A camera drone stands on two skids, each on a single leg. You have the lower half of that leg. The datum is the skid's axis; heights go up from it.

The skid is a tube 15.875 mm across that runs fore and aft. An M4 screw comes through it from below and reaches 16.5 mm past its axis. The tube can be turned to bring the screw into line with the leg.

The knee lies 53 mm inboard. There the upper leg ends at height 105 with a vertical square hole, 5.7 mm wide, up to height 120.7. A pin 2.5 mm across and 12 long crosses it fore and aft at height 113. Pin and glue hold the joint.

A 3 g landing puts 33 N up on the skid. A hard touchdown at 1 m/s may reach 160 N, and the leg must not stay bent. Outdoors, on grass and gravel; 40 a year.

The narrow place is the knee, where the leg has to enter a 5.7 mm hole. A 5.5 mm square tang has a modulus of 28 mm³. At 33 N it carries 1,750 N·mm, or 63 MPa. At 160 N that becomes about 306 MPa, above the yield of 6061-T6 but well below that of 7075-T6. So the leg is milled from 7075.

The tang is 21 mm long, with 2.9 mm fillets at its root on the two sides where it bends. Its cross hole is 2.48 mm, so the pin presses in and stays.

Below the knee the leg is 11 by 10 mm with 2.2 mm chamfers, in a shallow arc bowed 4 mm outward. The foot is hollowed to the skid's radius, so it can't rock on the tube. Its M4 thread runs 10 mm deep along the leg, and the screw uses 8.5 of that.

CAD program (CadQuery, mm):

```python
"""Lower leg."""

import math

import cadquery as cq

M4_CORE = 3.3
SKID_Y = 95
SKID_Z = 15
SKID_D = 15.875
LEG_Y, KNEE_Z, LEG_W, LEG_T, LEG_CHAMFER, LEG_BOW = 42, 114.5, 11, 10, 2.2, 4
TANG, TANG_L, TANG_R = 5.5, 21, 2.9  # the knee is thick enough to land on
KNEE_PIN_Z = 128
KNEE_PIN_HOLE = 2.48
FOOT_THREAD, FOOT_DRILL = 10, 13.5


def leg_line():
    """Centre line of the lower leg, from the skid's axis to the knee: x outward, y up.

    Gives the knee, and the centre and radius of the arc.
    """
    x, y = LEG_Y - SKID_Y, KNEE_Z - SKID_Z
    chord = math.hypot(x, y)
    radius = chord**2 / (8 * LEG_BOW) + LEG_BOW / 2
    inward = (radius - LEG_BOW) / chord
    return (x, y), (x / 2 - inward * y, y / 2 + inward * x), radius


def leg_blank():
    ends = (
        cq.Workplane("XY")
        .polyline([(-LEG_W, 0), (LEG_W, 0), (LEG_W, knee_y), (knee_x - LEG_W, knee_y)])
        .close()
        .extrude(LEG_T / 2, both=True)
    )
    saddle = cq.Workplane("XY").circle(SKID_D / 2).extrude(LEG_T, both=True)
    tang = (
        cq.Workplane("XY")
        .center(knee_x, knee_y + TANG_L / 2)
        .rect(TANG, TANG_L)
        .extrude(LEG_T / 2, both=True)
    )
    return (
        cq.Workplane("XY")
        .center(center_x, center_y)
        .circle(radius + LEG_W / 2)
        .circle(radius - LEG_W / 2)
        .extrude(LEG_T / 2, both=True)
        .intersect(ends)
        .cut(saddle)
        .union(tang)
        .edges(cq.selectors.BoxSelector((knee_x - TANG, knee_y - 0.01, -1), (knee_x + TANG, knee_y + 0.01, 1)))
        .fillet(TANG_R)
        .faces(">Y")
        .edges("|Z")
        .fillet(1)
    )


(knee_x, knee_y), (center_x, center_y), radius = leg_line()

chamfers = cq.Workplane("XZ", origin=(center_x, center_y, 0))
for across in (-1, 1):
    for up in (-1, 1):
        r, z = radius + across * LEG_W / 2, up * LEG_T / 2
        chamfers = chamfers.polyline([
            (r + across * 0.2, z + up * 0.2),
            (r + across * 0.2, z - up * (LEG_CHAMFER + 0.2)),
            (r - across * (LEG_CHAMFER + 0.2), z + up * 0.2),
        ]).close()
chamfers = chamfers.revolve(50, (0, 0, 0), (0, 1, 0))

tang_sides = (
    cq.Workplane("XY")
    .pushPoints([(knee_x, knee_y + TANG_L, up * (TANG + LEG_T) / 2) for up in (-1, 1)])
    .box(30, 2 * TANG_L, LEG_T)
)
knee_pin = (
    cq.Workplane("XY")
    .center(knee_x, KNEE_PIN_Z - SKID_Z)
    .circle(KNEE_PIN_HOLE / 2)
    .extrude(LEG_T, both=True)
)

# the foot's screw runs along the start of the centre line
foot = cq.Plane(origin=(0, 0, 0), xDir=(0, 0, 1), normal=(center_y, -center_x, 0))
foot_thread = cq.Workplane(foot).circle(2).extrude(SKID_D / 2 + FOOT_THREAD)
foot_drill = cq.Workplane(foot).circle(M4_CORE / 2).extrude(SKID_D / 2 + FOOT_DRILL)

result = (
    leg_blank()
    .cut(chamfers)
    .cut(tang_sides)
    .cut(knee_pin)
    .cut(foot_thread)
    .cut(foot_drill)
)
```
